If a target aeroplane comes down in water, its wing should carry some of its own weight. We want the hollow leading edge next to the fuselage filled with something that keeps water out, on the left and the right alike.

Behind the space is the flat front face of the wing's main bar. Bolt heads on it leave 370 mm free along the span. At the outer end, where the wing is thinnest, the space inside the skin is 63 mm high at the bar and for 37 mm ahead of it. It then closes to 43 mm at 110 mm ahead. Toward the fuselage it only gets larger. The skin slides on afterwards from the wing tip and must not rub.

Each side should displace at least 1.5 litres. 3,000 a year.

Closed foam keeps water out even when the skin is torn, which a sealed compartment wouldn't. The wing tapers, but I don't taper the block. A constant section that fits the thin outer end fits everywhere, and can be sawn from a long bevelled strip with two square cuts. The same block then serves both wings.

It is 355 mm long, between the bolt heads, and reaches 109 mm forward from the bar. It is 55 mm high at the back and 39 mm at the front, with sloping top and bottom that follow the skin. That leaves about 4 mm above and below at the bar, and roughly 2 mm at the tightest front corner, so the skin slides past.

The section is about 5,300 mm², so a block displaces 1.9 litres. The flat back is glued to the bar.

The part in CadQuery (millimetres):

```python
"""Float 1.

y runs aft and z up from the front of the propeller shaft, so the bar's front face is at y = 1307.
x runs along the span from the middle of the block.
"""

import cadquery as cq

HALF_SPAN, ROOT_CHORD, TIP_CHORD, ROOT_NOSE, TIP_NOSE, WING_Z = 1742, 610, 400, 1142, 1205, 180
WING_UPPER = [(1, -0.012, 0), (0.47, 0.074, 600), (0.2, 0.074, 380), (0.07, 0.056, 80)]
WING_APEX = (-0.03, -0.005, 11.5)
WING_LOWER = [(0.08, -0.032, 140), (0.2, -0.044, 500), (0.5, -0.044, 1500), (1, -0.009, 0)]
SPAR_Y = 1322
FLOATS = [(110, 465), (575, 960), (1220, 1715)]  # foam blocks in the leading edge
SPLICE = 15
SPLICE_END = 1020


def wing_corners(x, corners=(*WING_UPPER, WING_APEX, *WING_LOWER)):
    chord, nose = ROOT_CHORD + (TIP_CHORD - ROOT_CHORD) * x / HALF_SPAN, ROOT_NOSE + (TIP_NOSE - ROOT_NOSE) * x / HALF_SPAN
    return [(nose + u * chord, WING_Z + v * chord, r) for u, v, r in corners]


def spar_face(x):
    return SPAR_Y - SPLICE * (x < SPLICE_END)


def float_section(number):
    """Fills the leading edge at the block's outer end."""
    outer = FLOATS[number - 1][1]
    corners = wing_corners(outer)
    top, bottom = [(round(y), round(z) - 5) for y, z, _ in corners[2:4]], [(round(y), round(z) + 5) for y, z, _ in corners[5:7]]
    return [(spar_face(outer), top[0][1]), *top, *bottom, (spar_face(outer), bottom[1][1])]


number = 1

inner, outer = FLOATS[number - 1]
block = (
    cq.Workplane("YZ")
    .polyline(float_section(number))
    .close()
    .extrude((outer - inner) / 2, both=True)
)

result = block
```
